- **Purpose:** clamp a fuse link's head on top of its holder, lead 200 A into it, and latch the holder closed. A lineman removes it with a spanner for each new link.
- **Datum:** the seat under the link's head. The head is 19 mm across and 3 mm thick.
- **Holder's neck:** M24 x 1.5 from the seat to 15 mm below; a shoulder at -24 mm.
- **Upper contact:** a sprung leaf whose underside lies at +12 mm and presses down with about 80 N. Its round socket is 18 mm wide at the mouth and 3 mm deep.
- **Side jaws:** sprung onto a 30 mm round from -10 to -22 mm. A fixed vee stands 1 mm behind that round, from -5.5 to -7.5 mm. The cap may stop at any angle of turn.
- **Opening:** a sideways pull of 60 to 200 N must free it, at friction from 0.27 to 0.63.
- **Gas:** lifts it with up to 5.3 kN, estimated.
- **Surroundings:** outdoors, dirty air, decades.
- **Yearly need:** 2,400.

The slope under the socket's rim sets the leaf's hold. At 30 degrees that is 80 N x tan(30° + friction angle), or 80 to 152 N over the given friction; the jaws add to it, so the pull is to be tested. At 45 degrees rough surfaces would need about 350 N; at 15 degrees smooth ones would hold with only 46 N. So the top is a dome of 18 mm radius, which has that slope where the rim sits, and a 30 degree cone continues outside it. The dome rises 2.4 mm into the 3 mm socket.

Nearly everything is round, so the cap is turned from brass bar, which cuts freely and conducts well. Silver, 8 microns thick, keeps the contact faces good in dirty air.

The bore is 26 mm deep. Its floor lands on the link's head while the lower edge is still 1 mm off the shoulder. A 24.5 mm relief ends the thread; the wall there has 235 mm² and carries the gas load at 23 MPa.

The 27 mm spanner flats lie above the bore, in solid metal, and clear of jaws and vee, which meet a full round while the holder is closed.

CAD program (CadQuery, mm):

```python
"""Cap, upright; z = 0 is its lower edge, 23 mm below the seat under the link's head.

FERRULE_Z, SEAT_Z and CAP_TOP count from the cutout's middle, 370 mm below that seat.
"""

from math import cos, radians, sin, tan
import cadquery as cq

EDGE = 0.5
FERRULE_Z = 317
FERRULE_H = 29
THREAD_D = 24
THREAD_H = 24
RELIEF = 3.15
CAP_D, CAP_H, CAP_TOP = 30, 35, 382
CAP_AF, CAP_FLAT_H, CAP_RELIEF_D = 27, 9, THREAD_D + 0.5
BUTTON_T = 3
SEAT_Z = FERRULE_Z + FERRULE_H + THREAD_H
CAP_DEPTH = SEAT_Z + BUTTON_T - CAP_TOP + CAP_H
DIMPLE_D, DIMPLE_H, LATCH_FLANK = 12, 3, 30  # the rim of the leaf's socket seats on the cap's dome at this slope
LATCH_R = DIMPLE_D / 2 + DIMPLE_H
DOME_R = LATCH_R / sin(radians(LATCH_FLANK))
DOME_H, DOME_FOOT = DOME_R * (1 - cos(radians(LATCH_FLANK))), (CAP_D / 2 - LATCH_R) * tan(radians(LATCH_FLANK))
SIDES = -1, 1

r = CAP_D / 2
half = radians(LATCH_FLANK / 2)
dome_mid = (DOME_R * sin(half), CAP_H + DOME_H - DOME_R * (1 - cos(half)))

cap = (
    cq.Workplane("XZ")
    .polyline([(0, 0), (r - EDGE, 0), (r, EDGE), (r, CAP_H - DOME_FOOT), (LATCH_R, CAP_H)])
    .threePointArc(dome_mid, (0, CAP_H + DOME_H))
    .close()
    .revolve(360, (0, 0, 0), (0, 1, 0))
)
bore = cq.Workplane("XY").circle(THREAD_D / 2).extrude(CAP_DEPTH)
relief = cq.Workplane("XY").workplane(offset=CAP_DEPTH).circle(CAP_RELIEF_D / 2).extrude(-RELIEF)
flats = (  # spanner flats
    cq.Workplane("XY")
    .workplane(offset=CAP_H)
    .pushPoints([(0, s * (CAP_AF / 2 + r)) for s in SIDES])
    .rect(CAP_D, CAP_D)
    .extrude(-CAP_FLAT_H)
)

result = cap.cut(bore).cut(relief).cut(flats)
```
